Dust on the guide shafts wears the rollers, so each corner of the carriage gets a cap that closes the roller channel and holds an oiled felt against the shaft. This is the left-hand one; 1,200 a year.

Datum: the carriage's centre line, the beam's underside and the carriage's end face. The shaft, 6 mm in diameter, lies 18 mm out and 35 mm up. The felt is 2 mm thick and 5.9 mm high when free, wants about 0.9 mm of squeeze, and reaches from 28.5 mm out to the shaft.

The end face offers an M3 thread, 6 mm deep, 31.5 mm out and 47 mm up, and a 3.2 mm hole, 3 mm deep, 25 mm out at the same height. The carriage is 45 mm to its side and 54 mm high.

Stay within 8 mm of the end face and at least 21.3 mm out, clear of the shaft. Users remove the cap to change felts and rollers.

The cap carries almost no load but has a pocket, a pin and a boss, which suits moulding. Glass-filled nylon stays stiff at a 2.2 mm wall and stands oil.

It is 5 mm thick and covers 21.5 to 43 mm out and 30.5 to 53 mm up, so it clears the shaft by 0.5 mm and stays inside the carriage's outline. One countersunk M3 screw holds it. A 3 mm pin, 2.5 mm long, stops it turning, so one screw is enough.

The felt's pocket opens toward the shaft and is about 5 mm high, which squeezes the felt by 0.9 mm and holds it without glue. A slide forms the pocket, which widens by 0.2 mm toward its mouth so that the slide can leave.

The back is cored out round the screw's boss, the pin's web and the felt's box, to avoid thick lumps that would sink. The outer edges have 1 degree of draft.

The part in CadQuery (millimetres):

```python
"""Left wiper cap. Closes the roller channel and carries the felt; x = 0 on the carriage's end."""

import cadquery as cq

SUNK_HEAD = {3: (6.72, 1.86, 2)}  # ISO 10642
CLEAR = {3: 3.4, 4: 4.5, 5: 5.5}
EDGE = 0.4  # broken edges and lead-ins
GUIDE_Z = 35
DRAFT = 1
WIPER_T, WIPER_IN, WIPER_OUT, WIPER_LOW, WIPER_TOP, WIPER_BEVEL = 5, 21.5, 43, 30.5, 53, 5
WIPER_WALL, WIPER_BOSS = 2.2, 8.5
WIPER_SCREW_Y = 31.5
WIPER_SCREW_Z = 47
WIPER_PIN_Y, WIPER_PIN_D, WIPER_PIN_L = 25, 3, 2.5
FELT_T = 2
FELT_H = 5
FELT_END = 28.5

wiper_outline = [
    (WIPER_IN, WIPER_LOW),
    (WIPER_OUT - WIPER_BEVEL, WIPER_LOW),
    (WIPER_OUT, WIPER_LOW + WIPER_BEVEL),
    (WIPER_OUT, WIPER_TOP),
    (WIPER_IN, WIPER_TOP),
]


def felt_pocket():
    """Opens toward the guide shaft, with draft for its slide."""
    return (
        cq.Workplane("XZ", origin=(WIPER_T / 2, FELT_END, GUIDE_Z))
        .rect(FELT_T - 0.1, FELT_H - 0.1)
        .workplane(offset=FELT_END - WIPER_IN)
        .rect(FELT_T + 0.1, FELT_H + 0.1)
        .loft(ruled=True)
    )


def wiper_core():
    depth = WIPER_T - WIPER_WALL
    back = cq.Workplane("YZ")
    boss = back.pushPoints([(WIPER_SCREW_Y, WIPER_SCREW_Z)]).circle(WIPER_BOSS / 2).extrude(depth)
    web_h = WIPER_PIN_D + 0.4
    web = (
        cq.Workplane("YZ")
        .moveTo(0, WIPER_SCREW_Z - web_h / 2)
        .rect(WIPER_SCREW_Y, web_h, centered=False)
        .extrude(depth)
    )
    felt_box = (
        cq.Workplane("YZ")
        .rect(FELT_END + WIPER_WALL, GUIDE_Z + FELT_H / 2 + WIPER_WALL, centered=False)
        .extrude(depth)
    )
    return (
        cq.Workplane("YZ")
        .polyline(wiper_outline)
        .close()
        .offset2D(-WIPER_WALL, "intersection")
        .extrude(depth)
        .cut(boss)
        .cut(web)
        .cut(felt_box)
    )


outline = cq.Sketch().polygon(wiper_outline + wiper_outline[:1]).vertices().fillet(1).reset()
cap = cq.Workplane("YZ").placeSketch(outline).extrude(WIPER_T, taper=DRAFT)

# cored from behind, round the screw's boss, the pin's web and the felt's box
cap = cap.cut(wiper_core())

pin = (
    cq.Workplane("YZ")
    .pushPoints([(WIPER_PIN_Y, WIPER_SCREW_Z)])
    .circle(WIPER_PIN_D / 2)
    .extrude(-WIPER_PIN_L)
    .faces("<X")
    .edges()
    .chamfer(EDGE)
)
cap = cap.union(pin)

cap = (
    cap.copyWorkplane(cq.Workplane("YZ", origin=(WIPER_T, 0, 0)))
    .pushPoints([(WIPER_SCREW_Y, WIPER_SCREW_Z)])
    .cskHole(CLEAR[3], SUNK_HEAD[3][0], 90)
)

result = cap.cut(felt_pocket())
```
